This plug closes the lock pocket in a bin wheel's hub and backs up the spring in it. Measured outward from the shoulder on which it seats, the pocket is 11 mm across, widens by 0.55 degrees a side, and ends at 15.5 mm, where a tyre later covers it. One side of the pocket has a window 5 mm wide, from 8 to 11.5 mm. Inward of the shoulder lies a spring, 6.9 mm inside and 8.5 outside, that pushes on the plug with 6 to 10 N; within it the end of a 6 mm lock pin rests 8.2 mm from the shoulder and must be stopped after 3.5 to 4 mm of travel. The plug is pushed in by hand, without tools or glue, and has to hold before the tyre is on. The yearly need is 200,000.

A snap fit suits the window, and HDPE bends far enough for one, so the plug is a small moulded cup. It is 10.8 mm across at the seat, 0.2 under the pocket, follows the pocket's draft and is 15 mm long. When the spring has pushed it out by the barb's 0.5 mm of play, it ends flush with the pocket's mouth.

The spring bears on the cup's 2 mm floor. A 4 mm spigot reaches 4.7 mm into the spring, which leaves the pin 8.2 - 4.7 = 3.5 mm, or 4 mm with the plug out against its barb.

Two slits free a tongue, 4 mm wide and 1.2 mm thick, with a barb 0.7 mm proud that clicks into the window. Going in, it bends 0.6 mm over 9 mm. Cut from a round cup, it is curved across its width, which puts its inner corners 0.96 mm from the centroid of its section, where a flat strip would have 0.6. The strain there is 3 × 0.96 × 0.6 / 9² = 2.1 %, which HDPE recovers from. The mould parts on the barb's shoulder, so no slide is needed.

The model, in CadQuery:

```python
"""Plug. The spring's seat. Its spigot stops the pin; its barb clicks into the hub, and the tyre then lies over its open end."""

from math import radians, tan
import cadquery as cq

DRAFT = 1
RIB_DRAFT = 0.55
LOCK_TIP = 8.2
LOCK_SEAT = 19
LOCK_LIFT = 3.5
COLLAR_H = 2.5
SPRING_L = 19
PLUG_D, PLUG_L, PLUG_WALL, PLUG_FLOOR, PLUG_PLAY, SPIGOT_D = 11, 15, 1.2, 2, 0.2, 4
TONGUE_W, TONGUE_SLIT, CATCH, CATCH_Z, CATCH_ARC, CATCH_L = 4, 1.2, 0.7, 11, 30, 3.5
SPRING_SEAT = LOCK_SEAT + COLLAR_H
LOCK_TAIL = SPRING_SEAT + LOCK_SEAT - LOCK_TIP  # as long as the tip, so that the pin works either way round
PLUG_SEAT = SPRING_SEAT + SPRING_L
HAND = (1, -1)


def slope(angle):
    return tan(radians(angle))


def plug_radius(z):
    return (PLUG_D - PLUG_PLAY) / 2 + z * slope(RIB_DRAFT)


r, wide, tip = plug_radius(0), plug_radius(CATCH_Z), LOCK_TAIL + LOCK_LIFT - PLUG_SEAT
plug = (
    cq.Workplane("XZ")
    .polyline([(0, tip), (SPIGOT_D / 2 - 0.1, tip), (SPIGOT_D / 2, 0), (r, 0), (wide, CATCH_Z), (wide - 0.1, PLUG_L),
               (plug_radius(PLUG_L) - PLUG_WALL, PLUG_L), (r - PLUG_WALL, PLUG_FLOOR), (0, PLUG_FLOOR)])
    .close()
    .revolve(360, (0, 0, 0), (0, 1, 0))
)

# Two slits and a notch free the tongue
slits = (
    cq.Workplane("XY", origin=(0, 0, PLUG_FLOOR))
    .pushPoints([(r, hand * (TONGUE_W + TONGUE_SLIT) / 2) for hand in HAND])
    .rect(PLUG_D * 0.6, TONGUE_SLIT)
    .extrude(PLUG_L, taper=-DRAFT)
)
notch = cq.Workplane("XY", origin=(r, 0, CATCH_Z)).box(
    r, TONGUE_W + TONGUE_SLIT, PLUG_L, centered=(True, True, False)
)
catch = (
    cq.Workplane("XZ")
    .polyline([(r - 0.2, CATCH_Z), (wide + CATCH, CATCH_Z), (wide + CATCH, CATCH_Z - 0.5), (r - 0.2, CATCH_Z - CATCH_L + 0.5)])
    .close()
    .revolve(CATCH_ARC, (0, 0, 0), (0, 1, 0))
    .rotate((0, 0, 0), (0, 0, 1), -CATCH_ARC / 2)
)

result = plug.cut(slits).cut(notch).union(catch)
```
